- End housing for the sliding idler of a belt axis; 400 a year.
- Datum: beam end face (y 0, outward positive), pulley-axis height (z 0), centre plane (x 0).
- Beam: M4 threads 12 mm deep at x ±16, z ±13; 3 mm pins standing out 3 mm at x ±14.6, z −3.
- Idler: 34 mm diameter, 17.7 mm wide over its clips, inserted from the outer end. Its fixed axle is 33 mm long, with flats 6.5 mm apart at the ends. The axle sits at y 48 and must slide from 42.5 to 51.
- Belt, 10 mm wide, enters at z ±13.75 to ±16.1.
- End cap on a face at y 68: M3 screws at x ±11.5, z ±18.5; 3 mm pins at x ±12.5, z −7. It takes the idler's pull, up to 470 N.
- Buffer, 10 x 28 mm, at z 6.5, stands 10 mm out toward the beam; 0.8 kN.
- Bed at z −23.

Every opening faces one end or the other, so the block can be milled from 6061-T6 bar from its two ends. It is 68 x 42 x 46 mm and black anodised.

The idler room is 18.6 x 39 mm and 46 mm deep. That leaves 22 mm of solid end next to the beam for the buffer seat, 18 mm deep, and for two belt openings.

A cross slot 6.6 mm high holds the axle's flats with 0.1 mm of play, so the axle slides without turning. It is 29.5 mm deep, and its floor stops the 8 mm axle with its centre at y 42.5.

Four M4x40 screws are sunk to 30 mm from the beam, so 10 mm of each reaches the beam's thread. Their holes are 4.8 mm, leaving location to the pins. One pin hole is drawn out to 3.5 mm so that the pin spacing cannot bind.

CAD program (CadQuery, mm):

```python
"""Idler block. Along y from the face that meets the beam."""

import cadquery as cq

TAP_DRILL = {3: 2.5, 4: 3.3, 5: 4.2}
COUNTERBORE = {3: (6, 3.5), 4: (7.5, 4.5), 5: (10, 5.5)}  # diameter and depth for ISO 4762 heads
DRILL_PAST = 2  # full drill diameter beyond a thread or a reamed length
EDGE, LEAD_IN, CORNER = 0.5, 0.3, 1
DOWEL_IN = 5
DOWEL_DRILL, DOWEL_PRESS, DOWEL_SLIP, DOWEL_SLIP_DEPTH, DOWEL_SLOT = 2.8, 2.98, 3.05, 4, 3.5
BEAM_W = 42
PORT_X = 16
PORT_Z = 13
PORT_CLEARANCE = 4.8  # ISO 273 coarse, for the scatter of the extruded ports
DOWEL_X = 14.6
DOWEL_Z = -3
BLOCK_H = 46
BELT_WAY, BELT_WAY_Z = (18, 8.2), (-13, 16)  # the upper mouth stands above the beam
BUFFER_L = 28
BUFFER_H = 10
BUFFER_Z = 6.5
BUFFER_SEAT, BUFFER_ROOM = (9.6, BUFFER_L - BUFFER_H), (12.5, 15)
IDLER_BLOCK_L = 68
IDLER_GRIP, CAP_SCREWS, CAP_THREAD = 30, (23, 37), 7  # the block's own screws are sunk to IDLER_GRIP from the beam
IDLER_ROOM, IDLER_ROOM_R, IDLER_ROOM_DEPTH = (18.6, 39), 6.5, 46
AXLE_FLATS = 6.5
AXLE_PLAY = 0.1
AXLE_WAY, AXLE_WAY_DEPTH = (39, AXLE_FLATS + AXLE_PLAY), 29.5  # the axle slides in it to tension the belt
CAP_DOWEL = (12.5, -7)


def corners(a, b):
    """The four corners of a centred a x b pattern, in order round it."""
    return [(-a / 2, -b / 2), (a / 2, -b / 2), (a / 2, b / 2), (-a / 2, b / 2)]


PORTS = corners(2 * PORT_X, 2 * PORT_Z)
BEAM_DOWELS = [(-DOWEL_X, DOWEL_Z), (DOWEL_X, DOWEL_Z)]
CAP_DOWELS = [(-CAP_DOWEL[0], CAP_DOWEL[1]), CAP_DOWEL]


def bore(part, points, d, depth):
    """Flat-bottomed holes with chamfered mouths, at points on the part's workplane."""
    return part.pushPoints(points).cskHole(d, d + 2 * LEAD_IN, 90, depth)


def tapped_hole(part, points, size, depth):
    part = part.pushPoints(points).hole(TAP_DRILL[size], depth + DRILL_PAST)
    return part.pushPoints(points).hole(size, depth)


def dowel_hole(part, points, tight):
    d, depth = (DOWEL_PRESS, DOWEL_IN) if tight else (DOWEL_SLIP, DOWEL_SLIP_DEPTH)
    part = part.pushPoints(points).hole(DOWEL_DRILL, depth + DRILL_PAST)
    return bore(part, points, d, depth)


def buffer_hole(part, points):
    part = part.pushPoints(points).hole(*BUFFER_SEAT)
    return bore(part, points, *BUFFER_ROOM)


# Both workplanes face out of the block, with local y along z
near = cq.Workplane("XZ")
far = cq.Workplane(cq.Plane(origin=(0, IDLER_BLOCK_L, 0), xDir=(-1, 0, 0), normal=(0, 1, 0)))

block = (
    cq.Workplane("XZ")
    .rect(BEAM_W, BLOCK_H)
    .extrude(-IDLER_BLOCK_L)
    .edges("|Y")
    .fillet(CORNER)
    .faces("<Y or >Y")
    .edges()
    .chamfer(LEAD_IN)
)

room = cq.Sketch().rect(*IDLER_ROOM).vertices().fillet(IDLER_ROOM_R)
block = block.copyWorkplane(far).placeSketch(room).cutBlind(-IDLER_ROOM_DEPTH)
block = block.copyWorkplane(far).slot2D(*AXLE_WAY).cutBlind(-AXLE_WAY_DEPTH)
mouth = cq.selectors.BoxSelector(
    (-20, IDLER_BLOCK_L - 0.1, -20), (20, IDLER_BLOCK_L + 0.1, 20), boundingbox=True
)
block = block.edges(mouth).chamfer(LEAD_IN)

# The openings for both strands
block = (
    block.copyWorkplane(near)
    .pushPoints([(0, z) for z in BELT_WAY_Z])
    .slot2D(*BELT_WAY)
    .cutBlind(-(IDLER_BLOCK_L - IDLER_ROOM_DEPTH + EDGE))
)

block = block.copyWorkplane(far).pushPoints(PORTS).hole(PORT_CLEARANCE)
block = bore(block, PORTS, COUNTERBORE[4][0], IDLER_BLOCK_L - IDLER_GRIP)
block = tapped_hole(block, corners(*CAP_SCREWS), 3, CAP_THREAD)
block = dowel_hole(block, CAP_DOWELS, tight=True)

block = dowel_hole(block.copyWorkplane(near), BEAM_DOWELS, tight=False)
# The second dowel hole is drawn out, so that the pins' spacing can't bind
block = (
    block.copyWorkplane(near)
    .pushPoints([BEAM_DOWELS[1]])
    .slot2D(DOWEL_SLOT, DOWEL_SLIP)
    .cutBlind(-DOWEL_SLIP_DEPTH)
)
block = buffer_hole(block.copyWorkplane(near), [(0, BUFFER_Z)])

result = block
```
